When a turntable overruns, this piece hits a rubber-like buffer and stops it. It hangs under the turntable's 15 mm steel deck; take heights down from the deck's underside and radii from the turning axis.

- Buffers: one for each direction, with a flat nose 27 mm across, centred at radius 190 and 30 down. They are set to suit your width.
- Worst hit: 106 J over a 16 mm stroke, the force rising evenly to 13.3 kN.
- Inside: gear teeth out to radius 168. Outside: a skirt from radius 226.
- Below: the cabinet at 56. Keep the last 10 mm free for a sensor flag, which is welded to your lower end.

Painted with the deck. We build 300 turntables a year.

A hit from either side calls for a symmetrical piece, so I take 30 mm square bar in S235, sawn to 44 mm and welded all round to the deck.

The bar's flat side covers the 27 mm nose completely, in width and in height: the nose ends 43.5 mm down and the bar at 44. That leaves 12 mm above the cabinet for the flag. At radius 190 the bar's inner face stands 7 mm off the gear's teeth, and about 20 mm remains to the skirt.

The peak force acts 30 mm below the weld. Bending there is 13,300 × 30 / (30³/6) = 89 MPa, under two fifths of the steel's yield. Mild steel also welds to the deck without preheating. There is nothing to machine: the buffer gives way, so the face needs no better finish than rolled bar has.

The part in build123d (millimetres):

```python
"""Beam striker. z = 0 is its lower end, where the flag goes, and z = 44 the deck's underside; its middle line stands at radius 190 from the turning axis."""

"""broken: the sides, "+Z" or "-Z", on which the outline's edge is broken."""

import math
from build123d import *

LEAD = 0.5
EDGE_BREAK = 0.4
PITCH = {3: 0.5, 4: 0.7, 5: 0.8, 6: 1, 8: 1.25, 10: 1.5, 12: 1.75, 16: 2}
RAMP_ANGLE = 30
STOP_BAR = 30
STOP_BAR_L = 44
WAYS = {"+X": (1, 0, 0), "-X": (-1, 0, 0), "+Y": (0, 1, 0), "-Y": (0, -1, 0), "+Z": (0, 0, 1), "-Z": (0, 0, -1)}


def tap_drill(cut):
    """Pitch, and diameter and depth of the drilled hole."""
    pitch = cut.pitch or PITCH[cut.d]
    return pitch, (round(cut.d - pitch + 0.01, 1) if cut.d < 14 else round(2 * (cut.d - pitch)) / 2), cut.depth + 2.5 * pitch


def machine(cuts):
    """Takes the features off the part that is being built."""
    for cut in cuts:
        if cut.kind == "face":
            (x0, y0), (x1, y1) = cut.at
            with Locations(cut.plane.location * Pos(x0, y0)):
                Box(x1 - x0, y1 - y0, cut.depth, align=Align.MIN, mode=Mode.SUBTRACT)
            continue
        r = cut.d / 2
        if cut.kind == "tap":
            _, d, depth = tap_drill(cut)
            side = [(r, 0), (r, -cut.depth), (d / 2, -cut.depth), (d / 2, -depth), (0, -depth)]
        elif cut.kind == "seat":
            side = [(r + LEAD, 0), (r, -LEAD), (r, -cut.depth), (0, -cut.depth)]
        elif cut.kind == "ramp":
            side = [(r + cut.depth * math.tan(math.radians(RAMP_ANGLE)), 0), (r, -cut.depth), (0, -cut.depth)]
        elif cut.kind == "spigot":
            side = [(r, 0), (r, -cut.depth), (cut.cored / 2, -cut.depth), (cut.cored / 2, -LEAD), (cut.cored / 2 - LEAD, 0)]
        elif cut.kind == "back":
            side = [(r, 0), (r, -cut.depth), (cut.cored / 2, -cut.depth), (cut.cored / 2, 0)]
        elif cut.kind == "point":
            side = [(r, 0), (r, -cut.depth), (0, -cut.depth - r / math.tan(math.radians(59)))]
        elif cut.kind == "sink":
            side = [(r, 0), (0, -r)]
        else:
            side = [(r, 0), (r, -cut.depth), (0, -cut.depth)]
        with Locations(*[cut.plane.location * Pos(*p) for p in cut.at]):
            add(spun(side if cut.kind in ("spigot", "back") else [(0, 0), *side]), mode=Mode.SUBTRACT)


def spun(points):
    """The solid of revolution about Z of an outline (r, z)."""
    with BuildPart() as part:
        with BuildSketch(Plane.XZ):
            with BuildLine():
                Polyline(*points, close=True)
            make_face()
        revolve(axis=Axis.Z)
    return part.part


def slab(width, height, radius=0, at=(0, 0)):
    with BuildSketch() as sketch:
        with Locations(at):
            RectangleRounded(width, height, radius) if radius else Rectangle(width, height)
    return sketch.sketch


blank = slab(STOP_BAR, STOP_BAR)
thickness = STOP_BAR_L
cuts = ()
broken = ()

with BuildPart() as part:
    extrude(blank, amount=thickness, dir=(0, 0, 1))
    for side in broken:
        chamfer(part.faces().sort_by(Axis((0, 0, 0), WAYS[side]))[-1].outer_wire().edges(), EDGE_BREAK)
    machine(cuts)

result = part.part
```
